In a 600 V outdoor meter base, two of these (100,000 a year) hold live contacts off an earthed steel platform, at up to 125 °C. From the foot's middle, the platform has M5 nuts at ±17.5 mm up the wall; two lug tongues, 18 mm wide, lie 30 mm high, bolted with jaws at ±37 mm, run outward and apart at 45 degrees and end 5 mm behind the bolts; from 15 mm beyond the bolts, the lugs' bodies hang below the tongues, down to 10.8 mm; forked guides, 9.4 x 1.5 mm, reach down to 31.4 mm at ±25.5 mm; and on the left only, a 13 mm link lies 32 mm high under a 13.4 mm jaw, bolted centrally. The M5 bolts' heads and 16 mm washers, 4.9 mm high, must stay 12.7 mm off the platform; a neutral bar starts 21.5 mm inboard; loads are 5.6 N m a lug, 2 N m on the link and 267 N from the meter.

This block has to insulate, stay stiff when hot and resist a screwdriver. I compression mould it in BMC, a glass-filled thermoset that doesn't soften at 125 °C.

The body is 33 mm high, so the tongues sit 3 mm deep. Each seat is 18.4 mm wide and takes about 19 mm of tongue, but the guide's seat cuts its inner wall down to 16.3 mm. Tightening one lug of each block bears on that wall, so 5.6 N m becomes a couple of up to roughly 5.6 / 0.0163 = 344 N.  Two ribs, 13.8 mm apart, key the link and its jaw.

The jaw bolts enter from below, in pockets 23.5 mm deep. Their heads end 23.5 - 4.9 = 18.6 mm above the platform.  The two fixing screws sink into recesses from the front, down to a 5 mm floor.

The upper and lower halves mirror each other. Turned half round, the same block therefore serves the other side, and one mould makes both. Tall faces along the pull have 1 degree of draft.

The part in CadQuery (millimetres):

```python
"""Insulator block."""

from math import radians, tan
import cadquery as cq

M5_CLEAR = 5.5
JAW_Y = 37
JAW_W = 13.4
GUIDE_T = 1.5
GUIDE_W = 9.4
PRONG_X = -11.5
BLOCK_W, BLOCK_H, BLOCK_END, BLOCK_END_W, DRAFT = 24.5, 33, 14.6, 26, 1
LUG_ANGLE, SEAT_DEPTH, SEAT_PLAY, RELIEF_D, RELIEF_DEPTH = 45, 3, 0.2, 3.6, 5
RECESS_D, RECESS_Y, RECESS_FLOOR, SQUARE = 11.5, 17.5, 5, 11
POCKET = 17
WEB = 9.5
RIB_Y, RIB_H, LINK_SEAT = 10, 3, 1
LUG_PLACES = [cq.Location((0, v * JAW_Y, 0), (0, 0, 1), v * LUG_ANGLE) for v in (1, -1)]
LUG_L = 18
LUG_X = 30
TONGUE_TAIL = 5


def level(z):
    """A horizontal workplane at height z."""
    return cq.Workplane("XY").workplane(offset=z)


def on_lug(place, x, y):
    """The plan position of a point given in the frame of a lug."""
    return (place * cq.Location((x, y, 0))).toTuple()[0][:2]


def rounded_square(size, radius):
    return cq.Sketch().rect(size, size).vertices().fillet(radius)


half, wide = BLOCK_W / 2, BLOCK_END_W / 2
tips = [on_lug(LUG_PLACES[0], BLOCK_END, b) for b in (-wide, wide)]
waist = (half, tips[0][1] - (tips[0][0] - half) * tan(radians(LUG_ANGLE)))
shoulder = (-half, tips[1][1] - (tips[1][0] + half) * tan(radians(LUG_ANGLE)))
end = [waist, *tips, shoulder]
outline = [*end, *[(x, -y) for x, y in reversed(end)]]
plan = (
    cq.Sketch()
    .polygon([*outline, outline[0]])
    .vertices(">X or <X or >Y or <Y")
    .fillet(2)
    .reset()
    .vertices(cq.selectors.BoxSelector((half - 1, -waist[1] - 1, -1), (half + 1, waist[1] + 1, 1)))
    .fillet(8)
    .reset()
)
block = level(0).placeSketch(plan).extrude(BLOCK_H, taper=DRAFT)
block = block.faces(">Z").edges().fillet(0.6)

# two ribs key the fifth jaw and its link
block = block.union(
    level(BLOCK_H).box(BLOCK_W - 2.5, 2 * RIB_Y, RIB_H, centered=(True, True, False))
)
block = block.cut(
    level(BLOCK_H - LINK_SEAT)
    .rect(BLOCK_W, JAW_W + 2 * SEAT_PLAY)
    .extrude(LINK_SEAT + RIB_H, taper=-DRAFT)
)

# seats of the tongues, and of the guides' prongs
seat = (
    cq.Workplane("XY")
    .box(LUG_X, LUG_L + 2 * SEAT_PLAY, SEAT_DEPTH, centered=(False, True, False))
    .translate((-TONGUE_TAIL - SEAT_PLAY, 0, BLOCK_H - SEAT_DEPTH))
)
for place in LUG_PLACES:
    block = block.cut(cq.Workplane(obj=seat.val().moved(place)))
block = block.cut(
    level(BLOCK_H)
    .pushPoints([(0, v * (JAW_Y + PRONG_X + 2)) for v in (-1, 1)])
    .rect(GUIDE_W + 2 * SEAT_PLAY, GUIDE_T + 2 * SEAT_PLAY + 4)
    .extrude(-SEAT_DEPTH)
)
block = block.cut(
    level(BLOCK_H - RELIEF_DEPTH)
    .pushPoints(
        [on_lug(place, 0.5 - TONGUE_TAIL, b * (LUG_L / 2 - 1.5)) for place in LUG_PLACES for b in (-1, 1)]
    )
    .circle(RELIEF_D / 2)
    .extrude(RELIEF_DEPTH, taper=-DRAFT)
)

recesses = [(0, v * RECESS_Y) for v in (-1, 1)]
jaws = [(0, v * JAW_Y) for v in (-1, 1)]
block = block.cut(
    level(BLOCK_H)
    .pushPoints(recesses)
    .circle(RECESS_D / 2)
    .extrude(RECESS_FLOOR - BLOCK_H, taper=DRAFT)
)
block = block.cut(
    level(BLOCK_H - WEB)
    .placeSketch(rounded_square(SQUARE, 0.6))
    .extrude(WEB + RIB_H, taper=-DRAFT)
)
block = block.cut(
    level(0).placeSketch(rounded_square(POCKET + 1, 3)).extrude(BLOCK_H - WEB, taper=DRAFT)
)
block = block.cut(
    level(0).pushPoints(jaws).circle(POCKET / 2 + 0.5).extrude(BLOCK_H - WEB, taper=DRAFT)
)
for z, places in ((0, recesses), (BLOCK_H - WEB, jaws)):
    block = block.cut(
        level(z).pushPoints(places).circle(M5_CLEAR / 2).extrude(WEB, taper=-DRAFT)
    )

result = block
```
